This is the fixed case of a 1U sliding patch panel in an indoor 19-inch rack. A drawer runs in it on a separate carriage. Datum: mouth y = 0, underside z = 0, centre x = 0; mm.

- Room: 44.45 high, 450 wide with screw heads, 280 deep.
- Ears: M4 screws each side at y 15 and 75, z 25.8.
- Carriage: 431.5 wide, 244 long, sliding along the case's lower edges. Its rear heels, 40.5 high, must stop with their front edges at y 98.
- Three ties, 411 x 12 x 1.2, join the lower edges. The shut drawer closes the underside.
- The drawer's front flange covers the top's front edge, at z 42.4 to 43.65, back to y 8.8.
- Latches at x ±207, z 34.2 grip the rear rim of an 8.9 bore at y 3.5.
- Load: 742 N sideways at the mouth, 492 N opposite at y 120.
- Low mass; 10,000 a year.

One sheet of 1.2 mm DC01 makes the top, both sides and two ledges 12 mm wide. A full floor would weigh 0.80 kg more than the three ties, and the drawer closes the bottom anyway. At 10,000 a year, turret punching and a brake avoid large dies.

The sides stand 432.6 mm apart inside, which leaves the carriage about 0.5 mm a side for paint and play. The top's front edge steps down 1.7 mm, so that the drawer's flange lies over it and stays level with the top. Notches beside the lip let it form.

The sides' front edges fold inward as latch keepers. A collar carries each 8.9 mm bore back to y 3.5, where the jaws grip. A tab at z 28 stands 3.4 mm in from each side and stops the heels.

M4 would get less than two turns of thread in this sheet, so the ears' holes are 5.4 mm, for clinch nuts. The coating is powder.

The model, in CadQuery:

```python
"""Housing."""

from math import radians, tan
import cadquery as cq

T, BEND_R = 1.21, 1.2
OUTER_R = BEND_R + T
RELIEF_W, RELIEF_PAST = 1.5, 0.8
RELIEF_L = T + BEND_R + RELIEF_PAST
HEIGHT = 43.65
NUT_HOLE = 5.4  # for an M4 clinch nut
WIDTH, DEPTH = 435, 242
LEDGE_W = 12
STRAP_L = WIDTH - 2 * LEDGE_W
TOP_FRONT = 10.5
LIP_W, LIP_FRONT, LIP_ROOT, LIP_DROP, LIP_ANGLE = 404, 2.5, 15.3, 1.7, 18
LIP_RELIEF = LIP_ROOT + 1.2  # a notch on each side of the lip
KEEPER_W, KEEPER_LOW, KEEPER_TOP = 18, 25, 40.5
KEEPER_HOLE, KEEPER_COLLAR = 8.9, 2.3  # the collar's rim lies where the spread jaws are wider than the hole
KEEPER_RAISE = 0.2  # its hole lies a little high, as the paint raises the drawer
EAR_PITCH = 15
EAR_FIRST = 15
EAR_ROW = 4
EAR_SCREWS_Y, EAR_SCREWS_Z = (EAR_FIRST, EAR_FIRST + 4 * EAR_PITCH), HEIGHT / 2 + EAR_ROW
CARRIAGE_STROKE = 124
CARRIAGE_L = DEPTH + 2
HEEL_L = 22
OUT_STOP_W, OUT_STOP_L, OUT_STOP_Z = 7, 4, 28  # a tab in each side of the housing, which a heel meets
OUT_STOP_Y = CARRIAGE_L - HEEL_L - CARRIAGE_STROKE - T / 2
LATCH_X = 207
LATCH_Z = 34

side = (WIDTH - T) / 2

# Right half: top, side and ledge
housing = (
    cq.Workplane("XZ")
    .moveTo(0, HEIGHT)
    .hLineTo(WIDTH / 2 - OUTER_R)
    .tangentArcPoint((OUTER_R, -OUTER_R))
    .vLineTo(OUTER_R)
    .tangentArcPoint((-OUTER_R, -OUTER_R))
    .hLineTo(STRAP_L / 2)
    .vLineTo(T)
    .hLineTo(WIDTH / 2 - OUTER_R)
    .tangentArcPoint((BEND_R, BEND_R))
    .vLineTo(HEIGHT - OUTER_R)
    .tangentArcPoint((-BEND_R, BEND_R))
    .hLineTo(0)
    .close()
    .extrude(-DEPTH)
)

# Stepped lip, which the front plate's flange covers
front = cq.Workplane(origin=(0, 0, KEEPER_TOP))
housing = housing.cut(front.box(WIDTH, TOP_FRONT, HEIGHT, centered=False)).cut(
    front.box(LIP_W / 2 + RELIEF_W, LIP_RELIEF, HEIGHT, centered=False)
)
foot = LIP_ROOT - LIP_DROP / tan(radians(LIP_ANGLE))
miter = T / 2 * tan(radians(LIP_ANGLE / 2))
lip = (
    cq.Workplane("YZ")
    .polyline(
        [
            (LIP_RELIEF, HEIGHT),
            (LIP_ROOT - miter, HEIGHT),
            (foot - miter, HEIGHT - LIP_DROP),
            (LIP_FRONT, HEIGHT - LIP_DROP),
            (LIP_FRONT, HEIGHT - LIP_DROP - T),
            (foot + miter, HEIGHT - LIP_DROP - T),
            (LIP_ROOT + miter, HEIGHT - T),
            (LIP_RELIEF, HEIGHT - T),
        ]
    )
    .close()
    .extrude(LIP_W / 2)
)
for y, z, r in (
    (LIP_ROOT - miter, HEIGHT, OUTER_R),
    (LIP_ROOT + miter, HEIGHT - T, BEND_R),
    (foot - miter, HEIGHT - LIP_DROP, BEND_R),
    (foot + miter, HEIGHT - LIP_DROP - T, OUTER_R),
):
    lip = lip.edges(cq.selectors.NearestToPointSelector((LIP_W / 4, y, z))).fillet(r)
housing = housing.union(lip)

# Latch keeper
keeper = (
    cq.Workplane("XY")
    .moveTo(WIDTH / 2, RELIEF_L)
    .vLineTo(OUTER_R)
    .tangentArcPoint((-OUTER_R, -OUTER_R))
    .hLineTo(WIDTH / 2 - KEEPER_W)
    .vLineTo(T)
    .hLineTo(WIDTH / 2 - OUTER_R)
    .tangentArcPoint((BEND_R, BEND_R))
    .vLineTo(RELIEF_L)
    .close()
    .extrude(KEEPER_TOP - KEEPER_LOW)
    .translate((0, 0, KEEPER_LOW))
)
latch = cq.Workplane("XZ", origin=(LATCH_X, 0, LATCH_Z + KEEPER_RAISE))
housing = (
    housing.cut(
        cq.Workplane(origin=(side - T, 0, KEEPER_LOW - RELIEF_W)).box(2 * T, RELIEF_L, HEIGHT, centered=False)
    )
    .union(keeper)
    .union(latch.circle((KEEPER_HOLE + T) / 2).extrude(-(T + KEEPER_COLLAR)))
    .cut(latch.circle(KEEPER_HOLE / 2).extrude(-(T + KEEPER_COLLAR)))
)

# Holes for the ear's nuts, and the tab that stops the carriage
nut_holes = (
    cq.Workplane("YZ")
    .workplane(offset=side - T)
    .pushPoints([(y, EAR_SCREWS_Z) for y in EAR_SCREWS_Y])
    .circle(NUT_HOLE / 2)
    .extrude(2 * T)
)
window = cq.Workplane(origin=(side, OUT_STOP_Y, OUT_STOP_Z)).box(
    T, OUT_STOP_L, OUT_STOP_W, centered=(True, False, True)
)
tab = cq.Workplane(origin=(side - OUT_STOP_L, OUT_STOP_Y, OUT_STOP_Z)).box(
    OUT_STOP_L, T, OUT_STOP_W, centered=(False, True, True)
)
housing = housing.cut(nut_holes).cut(window).union(tab)

result = housing.mirror("YZ", union=True)
```
